- A short upright at a rear corner of a grab's waste basket, between the top frame and the floor.
- Datum: the underside of the level top frame, which is 30 mm square tube, and the basket's rear plane.
- The floor sheet's plane lies 97 mm below the datum at the rear and falls 32° toward the front.
- A 30 mm floor rail and a 20 mm brace butt against the post's front, and a 30 mm cross tube against its inner side, at the floor. Perforated 1.5 mm sheets lie flat on its rear, outer side and foot.
- Load: a quarter of 500 N in one basket, and knocks against canal walls.
- The basket hangs from ropes, so mass counts.
- Dirty fresh water; 40 a year.

The post needs flat sides for three sheets and three tubes, which box tube gives as it comes. I use 30 × 30 mm stainless 304, the top frame's size, so the outer faces run flush.

The waste's load is small: 125 N on about 170 mm² is under 1 MPa. Knocks ask more. If a canal wall pushes at mid-length with 5 kN, the peak pull of a winch rope, the post bends under 5000 × 0.106 / 4 = 133 N m. On a section modulus of 1460 mm³ that is 91 MPa, against a yield of 210. A sharp edge can still dent the tube. A 1.5 mm wall is therefore enough, and it matches the sheets that are welded to it.

The top is sawn square against the frame. The foot is sawn at 32°, so it lies in the floor's plane and the floor sheet lies flat on it. That makes the post 97 mm long at the rear and 115.7 mm at the front, 106.4 mm on its centre line. Two saw cuts finish it. The sheet closes the foot of only one of the basket's two rear posts: at the other, one of its 20 mm holes opens into the tube, and water runs in and out there.

The part in CadQuery (millimetres):

```python
"""Heel post, lying along X: the origin is at mid-length on its centre line, +X points down to the foot and +Y to the basket's rear.

TOP and HEEL are the heights of the top frame's upper face and of the floor's rear edge, from the jaw's hinge.
"""

import math
import cadquery as cq

TUBE = 30
TUBE_R = 3
THIN_WALL = 1.5
TOP = -83
HEEL = -210
SLOPE = 32
# box tube along X: centre length, section, wall, mitres
HEEL_POST = (TOP - TUBE - HEEL + TUBE / 2 * math.tan(math.radians(SLOPE)), TUBE, TUBE, THIN_WALL, 0, -SLOPE)

length, w, h, wall, start, end = HEEL_POST
corner_radius = max(TUBE_R, 1.5 * wall)


def rounded_bar(length, w, h, radius):
    """A solid bar along X, centred on the origin, with its long edges rounded."""
    return cq.Workplane("YZ").rect(w, h).extrude(length / 2, both=True).edges("|X").fillet(radius)


stock = length + 2 * w
tube = rounded_bar(stock, w, h, corner_radius).cut(
    rounded_bar(stock, w - 2 * wall, h - 2 * wall, corner_radius - wall)
)

# side view between the two mitres, wider than the tube
start_run = w * math.tan(math.radians(start))
end_run = w * math.tan(math.radians(end))
side = (
    cq.Workplane("XY")
    .polyline(
        [
            (-length / 2 - start_run, -w),
            (length / 2 - end_run, -w),
            (length / 2 + end_run, w),
            (-length / 2 + start_run, w),
        ]
    )
    .close()
    .extrude(h, both=True)
)

result = tube.intersect(side)
```
